- The outer half of a spraying drone's folding arm: it carries one lift motor and hides its cables.
- Datum: motor axis on the arm's axis; x outboard, z up.
- Fold joint: a clamp sleeve of 50 mm bore from x = −521 to −458, with an M5 locking screw at x = −483. It comes from above on one side of the aircraft and from below on the other.
- Motor clamp: 50 mm bore, 60 mm long, centred at x = 0, with an M5 bolt straight across.
- End cap: reaches to x = 89; two 3.9 mm tapping screws from the sides at x = 52.
- Motor controller on top: its plugs need a 42 × 20 mm opening at x = −207.
- Some arms let a cable out below, at x = −62, through a grommet for a 10 mm hole.
- Load: 540 N upward and 41 N·m about the motor axis at peak.
- Outdoors, with pesticide. One part should suit all four arms.

Bending decides this part. Where the tube leaves the fold sleeve it carries 540 N × 458 mm = 247 N·m. A 50 × 1.5 mm tube has 2,690 mm³, so it sees 92 MPa.

The material is settled at the locking screw's hole. Gross stress there is 97 MPa, and a hole can treble it to about 290. The sleeve takes some of that, but 6061-T6, which yields at 276 MPa, would have little to spare, so I use 7075-T6.

It is stock tube, sawn to 608 mm, slotted and drilled in a jig. The controller's slot cuts only the top. Where it reaches full width inboard, the moment has fallen to 118 N·m, and the weakened section sees about 66 MPa. The motor bolt and cap screws pass through the sides, where bending stress is least.

Locking holes above and below, and a cable hole that can be plugged, make one tube fit every arm. It is anodised all over.

CAD program (build123d, mm):

```python
"""Outer tube."""

from collections import namedtuple
from build123d import *

FOLD_AT, MOTOR_AT = 362, 890
TUBE_D, TUBE_WALL = 50, 1.5
TUBE_PAST_MOTOR = 87
GROMMET_HOLE = 10
TUBE_GROMMET_X = -62
TAPPING_PILOT = 3.2  # for ST3.9 screws in tube walls
FLANGE_T = 7
LOCK_SCREW_AT = 45
ESC_AT = -172
ESC_PORT = (42, 20)
ESC_PORT_X = -35
Y = Vector(0, 1, 0)
Z = Vector(0, 0, 1)
SIDES = (-1, 1)
PITCH = {3: 0.5, 4: 0.7, 5: 0.8, 6: 1, 8: 1.25, 10: 1.5, 16: 1.5}
Drilled = namedtuple("Drilled", "at along d depth kind", defaults=["plain"])  # kind: plain, reamed, tapped or blind (tapped)


def drill(holes):
    tools = []
    for hole in holes:
        mouth = Plane(origin=hole.at, z_dir=hole.along)
        tools.append(Solid.make_cylinder(hole.d / 2, hole.depth, mouth))
        if hole.kind == "blind":
            tools.append(Solid.make_cylinder((hole.d - PITCH[hole.d]) / 2, 3 * PITCH[hole.d], mouth.offset(hole.depth)))
    add(tools, mode=Mode.SUBTRACT)


def tube(d, wall, x0, x1, holes):
    with BuildPart() as part:
        with BuildSketch(Plane.YZ.offset(x0)):
            Circle(d / 2)
            Circle(d / 2 - wall, mode=Mode.SUBTRACT)
        extrude(amount=x1 - x0)
        drill(holes)
    return part.part


OUTER_TUBE = (FOLD_AT + FLANGE_T - MOTOR_AT, TUBE_PAST_MOTOR)
CAP_SCREW_X = TUBE_PAST_MOTOR - 35
OUTER_TUBE_HOLES = [h for s in SIDES for h in (
    Drilled((FOLD_AT + LOCK_SCREW_AT - MOTOR_AT, 0, s * TUBE_D / 2), Z * -s, 5.3, 3),
    Drilled((0, s * TUBE_D / 2, 0), Y * -s, 5.3, 3),
    Drilled((CAP_SCREW_X, s * TUBE_D / 2, 0), Y * -s, TAPPING_PILOT, 3))] + [Drilled((TUBE_GROMMET_X, 0, -TUBE_D / 2), Z, GROMMET_HOLE, 4)]


def controller_port(more, z):
    """A sketch of the slot through which the arm's plugs reach the controller."""
    with BuildSketch(Plane(origin=(ESC_PORT_X, 0, z))) as sketch:
        SlotOverall(ESC_PORT[0] + 2 * more, ESC_PORT[1] + 2 * more)
    return sketch.sketch


with BuildPart() as part:
    add(tube(TUBE_D, TUBE_WALL, *OUTER_TUBE, OUTER_TUBE_HOLES))
    extrude(Pos(ESC_AT, 0, 0) * controller_port(0, 0), TUBE_D, mode=Mode.SUBTRACT)

result = part.part
```
